Design the axle of a powered leg joint. It turns with the crank and also tells an angle sensor where the joint stands.

Measure from the middle of the crank's hub. The hub is 21.2 mm wide with a 14.98 mm bore. On each side sits a hardened inner ring, 15 mm bore, 18 outside and 12.5 long. Axle and nut must clamp all three together. The nut is a KM1, M12x1, 4 mm thick, under a cover that leaves 28 mm. At the other end a sensor board lies 26.4 mm out. Its chip is up to 8 mm across and stands about 1.7 mm off the board, toward the axle. It reads a disc magnet, 6 × 3 mm, magnetised across its diameter, which the axle must carry.

Each ring's bearing carries up to 5.3 kN, centred 15.8 mm out. The joint swings slowly, greased, indoors. 400 a year.

The magnet settles the material: a magnetic steel would draw its field away from the chip. Stainless 303 is non-magnetic and turns well. It is soft, but the needles run on the hardened rings, not on the shaft.

The journal is 15.01 mm, a light press in rings and hub. Bending is worst at the hub's edge, 5.2 mm from the bearing's middle: 5.3 kN × 5.2 mm on 331 mm³ is 83 MPa.

A 22 mm head, only 1.9 thick, bears on one ring, and the nut bears on the other, 46.2 mm away. The journal ends 1.3 mm short of the nut's face, followed by an undercut, so the nut meets the ring and not a shoulder. The shaft ends at 27.6 mm, inside the cover. The nut goes on with medium threadlocker, on degreased threads; with nothing to lock it, the swinging joint could work it loose. A tab washer would need a keyway, and its 1 mm would bring the nut out to 28.1 mm, where the cover leaves 28.

The head has a recess 10 mm wide and 1.5 deep for the chip, with the magnet glued in a pocket below it. Journal and thread are turned in one chucking, so they run true. The threaded end has a short 6.1 mm bore.

The part in CadQuery (millimetres):

```python
"""Pivot shaft. Its nut clamps both inner rings and the crank. It is non-magnetic, as the angle sensor's magnet sits in its head, under a recess for the chip."""

import cadquery as cq

BOND = 0.1  # room for adhesive, on the diameter
WEB_HALF = 8
HUB_HALF = 10.6
PIVOT_D = 15
PIVOT_BEARING_W = 12
PIVOT_END = 25
RACE_W = 12.5
PIVOT_WASHER_T = 1
PIVOT_NUT_D = 22
PIVOT_NUT_T = 4  # KM1, locked with medium threadlocker
CUP_LIP = 0.8
CHIP_ROOM_D, CHIP_ROOM = 10, 1.5


def turn(steps, edge):
    """A round body about Z from steps (diameter, z from, z to), with chamfered ends."""
    line = [(d / 2, z) for d, *ends in steps for z in ends]
    return (
        cq.Workplane("XZ")
        .polyline([(0, line[0][1]), *line, (0, line[-1][1])])
        .close()
        .revolve(360, (0, 0, 0), (0, 1, 0))
        .faces("<Z or >Z")
        .edges()
        .chamfer(edge)
    )


BEARING_FACE = HUB_HALF + RACE_W
CUP_IN = WEB_HALF + PIVOT_WASHER_T
CUP_OUT = CUP_IN + CUP_LIP + PIVOT_BEARING_W
PIVOT_SHAFT = [
    (PIVOT_NUT_D, -PIVOT_END, -BEARING_FACE),
    (PIVOT_D + 0.01, -BEARING_FACE, CUP_OUT),
    (10.6, CUP_OUT, CUP_OUT + 1.5),
    (12, CUP_OUT + 1.5, BEARING_FACE + PIVOT_NUT_T + 0.5),
]

part = turn(PIVOT_SHAFT, edge=0.5)
part = (
    part.edges("%CIRCLE")
    .filter(lambda e: abs(e.Center().z - CUP_OUT) < 0.1 and e.radius() > PIVOT_D / 2)
    .chamfer(0.5)
)
part = part.faces("<Z").workplane().hole(CHIP_ROOM_D, CHIP_ROOM)
part = part.faces("<Z").workplane().hole(6 + BOND, CHIP_ROOM + 3)
part = part.faces(">Z").workplane().hole(6 + BOND, PIVOT_SHAFT[-1][2] - PIVOT_SHAFT[-1][1])

result = part
```
